This is the magnet body of a spring-applied holding brake: it houses the coil and springs and pulls the armature off the disc. Datum: pole face z = 0, angles about the shaft axis.

- Armature: steel ring, 114 mm outside, 40 inside. It must be pulled with 600 N across 0.25 mm, or 0.35 mm worn.
- Coil: 60.2 mm inside, 87.8 outside, 8.7 high, potted; leads go outward at 119°.
- Six springs, 8 mm in diameter, 9.75 mm long with the brake applied, at radius 50.5, 20° either side of 80, 200 and 320°.
- Three 7 mm spacers at 80, 200 and 320° on the same radius, held by M3 screws reaching 7.7 mm past the pole face.
- Housing: a 114.08 mm seat, 2 mm high, at the back; M5 screws from behind at radius 52, at 15, 165 and 270°, reaching 8 mm in.
- A square hub of 37.5 mm swing turns in the middle.

Depth up to 16 mm. The brake carries 12.3 N m. 12,000 a year.

The coil groove, spring pockets and lead slot all open at the pole face, so the body can be pressed in one stroke from soft iron powder. I put them all on one level, 9.5 mm deep, to keep the tool simple. That is the springs' 9.75 mm less the 0.25 mm stroke.

The body is 114 mm across, 15 mm deep, with a 40 mm bore that clears the hub. A pull of 600 N needs about 1.3 mWb. That is 0.8 T in the inner pole of 1,570 mm². The tightest place is the 5.5 mm back at the groove's inner edge, 2π × 30 × 5.5 = 1,040 mm², with about 1.25 T. Dense iron powder carries that.

The pole faces are ground together, since both gaps must be equal. The M3 and M5 holes are tapped afterwards and stay blind. The rear edge has a chamfer that leads into the housing's seat. Blackening protects the iron without filling the gap.

The part in OpenSCAD (millimetres):

```openscad
// Brake body.

$fn = 96;
FN_LARGE = 288;
eps = 0.01;

LEAD_IN = 0.5;  // a sintered chamfer ends in a land
LAND = 0.2;
PITCH = [[2.5, 0.45], [3, 0.5], [4, 0.7], [5, 0.8]];
DRILL_POINT = 140;
MOUNT_R = 52;
MOUNT_ANGLES = [15, 165, 270];
BRAKE_D = 114;
MAGNET_L = 15;
MAGNET_BORE = 40;
COIL_R = [30, 44];
COIL_DEPTH = 9.5;
POST_R = 50.5;
POST_ANGLES = [80, 200, 320];
POST_THREAD = 9.5;
SPRING_R = POST_R;
SPRING_ANGLES = [for (a = POST_ANGLES) for (side = [-20, 20]) a + side];
SPRING_POCKET = 8.5;
LEAD_SLOT_W = 5;
LEAD_SLOT_ANGLE = 119;

function slope(length, angle) = abs(length) * tan(angle);

function drill_depth(size, thread) = thread + 2 * lookup(size, PITCH);

// Places on a circle, each with its x pointing outward.
module around(radius, angles, z = 0) {
    for (a = angles)
        rotate(a) translate([radius, 0, z]) children();
}

// A blind tapped hole below the origin, with its drilled run-out.
module tapped(size, thread, point = DRILL_POINT) {
    core = (size - lookup(size, PITCH)) / 2;
    deep = drill_depth(size, thread);
    rotate_extrude()
        polygon([
            [0, eps],
            [size / 2, eps],
            [size / 2, -thread],
            [core, -thread],
            [core, -deep],
            [0, -deep - slope(core, 90 - point / 2)]
        ]);
}

// The coil's groove, the slot for its leads and the springs' pockets, all on one level.
module brake_pockets() {
    difference() {
        circle(r = COIL_R[1], $fn = FN_LARGE);
        circle(r = COIL_R[0], $fn = FN_LARGE);
    }
    around(SPRING_R, SPRING_ANGLES)
        circle(d = SPRING_POCKET);
    around(SPRING_R, [LEAD_SLOT_ANGLE])
        square([20, LEAD_SLOT_W], center = true);
}

module brake_body_blank() {
    rim = BRAKE_D / 2;
    back = -MAGNET_L;
    difference() {
        rotate_extrude($fn = FN_LARGE)
            polygon([
                [MAGNET_BORE / 2, 0],
                [rim, 0],
                [rim, back + LEAD_IN],
                [rim - LAND, back + LEAD_IN],
                [rim - LAND - LEAD_IN, back],
                [MAGNET_BORE / 2, back]
            ]);
        translate([0, 0, -COIL_DEPTH])
            linear_extrude(COIL_DEPTH + eps)
                brake_pockets();
    }
}

difference() {
    brake_body_blank();
    around(POST_R, POST_ANGLES)
        tapped(3, POST_THREAD);
    around(MOUNT_R, MOUNT_ANGLES, -MAGNET_L)
        rotate([180, 0, 0]) tapped(5, POST_THREAD);
}
```
